A hand lever on a switchgear cell works its switch through a push rod. The lever's base is bolted to a 2 mm front panel that can't bear the rod's thrust, so a part behind the panel must lead it into a steel rail. Sizes are in mm from the base's middle, x to the right and z up, seen from the front.
- Four M8 bolts come through base and panel at x = ±35, z = ±59, with nuts behind.
- The rod moves in a panel slot 24 wide, from z = -68 to 68. In one of the cell's two drives it climbs at about 30° towards the back, so behind the panel its way must be open up to z = 74.
- The rail's end, x = 20 to 60 and z = 15 to 35, meets the part's back; the rail is cut to suit.
- The panel's folded sides stand at x = -66 and x = 60, with 2 mm radii in the corners.
- Load: someone leans with 250 N on the blocked lever, 315 long, while the rod's arm is 16.6. That gives 4.7 kN along the rod, either way.
- Two per cell, 600 a year.

The thrust has to get from four bolts round a slot to a rail on one side. A flat plate does this: a spine 46 mm wide on the rail's side, and two arms that reach round the slot to the far bolts. The side between the arms is open.

The far lower arm is a weak place, where only 20 mm of plate remains under the slot. If each bolt takes a quarter of 4.7 kN, 1,186 N × 43 mm bends it with about 153 MPa at 10 mm thickness. At 6 mm the stress would be about 425 MPa, and even S355 would yield.

The spine is weaker still. Just below the rail, the two lower bolts bend its 46 mm with 2,372 N × 74 mm. That is about 229 MPa at 10 mm, and about 255 MPa together with the far bolt's twist. This rules out S235, so I use S355, which yields at 355 MPa. At 8 mm the bending alone would be about 358 MPa, and S355 would yield too. So the plate is 10 mm thick, and its rail is cut to start 10 mm behind the panel.

The plate is 105 × 190 mm. Its right edge ends at x = 58, clear of the radius in the panel's corner. All corners of the outline have 4 mm radii, which ease the stress at the slot's ends. The bolt holes are 9 mm.

It is laser-cut, welded to its rail and powder coated with the frame.

The part in build123d (millimetres):

```python
"""Backing plate. About the drive's middle: a spine on the rail, and two arms that reach round the rod's slot."""

from build123d import *

CLEAR = {4: 4.5, 5: 5.5, 6: 6.6, 8: 9, 10: 11, 12: 13.5}
BASE_BOLTS = (70, 118)
PANEL_SLOT = (24, -68, 68)
BACKING, BACKING_T, BACKING_R, BACKING_SLOT_TOP, BACKING_MOUTH = (-47, 58, -88, 102), 10, 4, 74, 46  # left, right, bottom, top


def rounded(points, radii):
    """A polygon with a radius at each corner; 0 leaves it sharp."""
    if sum(a[0] * b[1] - a[1] * b[0] for a, b in zip(points, [*points[1:], points[0]])) < 0:
        points, radii = points[::-1], radii[::-1]
    with BuildSketch() as outline:
        Polygon(*points, align=None)
        for point, radius in zip(points, radii):
            if radius:
                fillet(outline.vertices().sort_by_distance((*point, 0))[0], radius)
    return outline.sketch


def span(x0, x1, y0, y1, radius=0):
    return rounded([(x0, y0), (x1, y0), (x1, y1), (x0, y1)], [radius] * 4)


wide, low, _ = PANEL_SLOT
with BuildPart() as plate:
    with BuildSketch(Plane.XZ) as outline:
        add(span(*BACKING))
        add(span(-wide / 2, wide / 2, low, BACKING_SLOT_TOP), mode=Mode.SUBTRACT)
        add(span(BACKING[0], 0, -BACKING_MOUTH, BACKING_MOUTH), mode=Mode.SUBTRACT)
        fillet(outline.vertices(), BACKING_R)
        with GridLocations(*BASE_BOLTS, 2, 2):
            Circle(CLEAR[8] / 2, mode=Mode.SUBTRACT)
    extrude(amount=-BACKING_T)

result = plate.part
```
